- Carries one linear guide of a heavy drawer along a cabinet's left wall.
- Datum: y from the cabinet's front, depth from the wall's face, height from the guide's seat.
- Guide: size 15 profile rail, 910 mm long, its middle line 21 mm from the wall. It has 15 M4 screws at a pitch of 60, from y = 53 to 893. A stop at y = 11 takes one more.
- Wall: six M6 threads, 24 mm below the seat, at a pitch of 180 from y = 27.
- A moving carrier passes 42.5 mm from the wall. Below the lowest guide's seat 46 mm are free.
- A stop plate is welded across the rear end, at y = 945.
- Load: 1.1 kN down through one carriage, 61 mm long.
- Oil mist. 500 a year.

The rail needs a shelf and the wall a flange, and an angle is both. I saw 40 x 40 x 6 mm S235 angle to 940 mm. The 40 mm leg leaves 2.5 to the passing carrier.

The load acts 15 mm from the upright leg. Over one carriage's length that gives 1,100 x 15 / (61 x 5.7² / 6) = 50 MPa, well below 235.

Rolled angle is neither flat nor square enough for a profile rail. EN 10056-2 lets the leg lean by 1 mm over its 40, which is 0.4 under the rail's 15, and lets the bar bend by 0.4 % of its length, 3.8 mm here. A skim of 0.3 can't clean that up, so each length is first pressed straight and square, to within 0.2 mm under the rail. Clamped by its back, the seat is ground by 0.3 mm, which leaves 5.7, and it stays free of paint. Sixteen M4 threads follow the rail's line and the stop. Six 6.6 mm holes in the upright leg meet the wall's threads. They are drilled in a jig, since 500 a year must all swap.

CAD program (OpenSCAD, mm):

```openscad
// Left ledge.

$fn = 96;

CLEAR_6 = 6.6;  // clearance hole
WALL_IN = 382;
LEDGE = [40, 40, 6];
LEDGE_SKIM = 0.3;  // the rail's seat is ground flat, and square to the back
LEDGE_Y = [5, 945];
LEDGE_TOP = -2;
LEDGE_SCREW_Z = -26;
LEDGE_SCREWS = [for (k = [0:5]) 27 + 180 * k];
RAIL_X = 361;
RAIL_Y = 473;
RAIL_PITCH = 60;
RAIL_HOLES = [for (k = [-7:7]) RAIL_PITCH * k];
RAIL_END_Y = 11;

// A hole along z that reaches so deep to both sides of its spot.
module drill(d, deep) {
    cylinder(d = d, h = 2 * deep, center = true);
}

// An angle's section, with the skim ground off its face y = 0.
module angle(section, skim) {
    w = section[0];
    h = section[1] - skim;
    t = section[2];
    polygon([[0, 0], [w, 0], [w, t - skim], [t, t - skim], [t, h], [0, h]]);
}

// An angle, drawn upside down: the rail sits on its face y = 0, and y points down from there.
// Its face x = 0 lies on the wall, and its z is the distance from the cabinet's front.
module ledge() {
    difference() {
        translate([0, 0, LEDGE_Y[0]])
            linear_extrude(LEDGE_Y[1] - LEDGE_Y[0])
                angle(LEDGE, LEDGE_SKIM);

        for (y = concat([RAIL_END_Y], [for (u = RAIL_HOLES) RAIL_Y + u]))
            translate([WALL_IN - RAIL_X, 0, y])
                rotate([-90, 0, 0])
                    drill(4, 10);

        for (y = LEDGE_SCREWS)
            translate([0, LEDGE_TOP - LEDGE_SCREW_Z, y])
                rotate([0, 90, 0])
                    drill(CLEAR_6, 10);
    }
}

ledge();
```
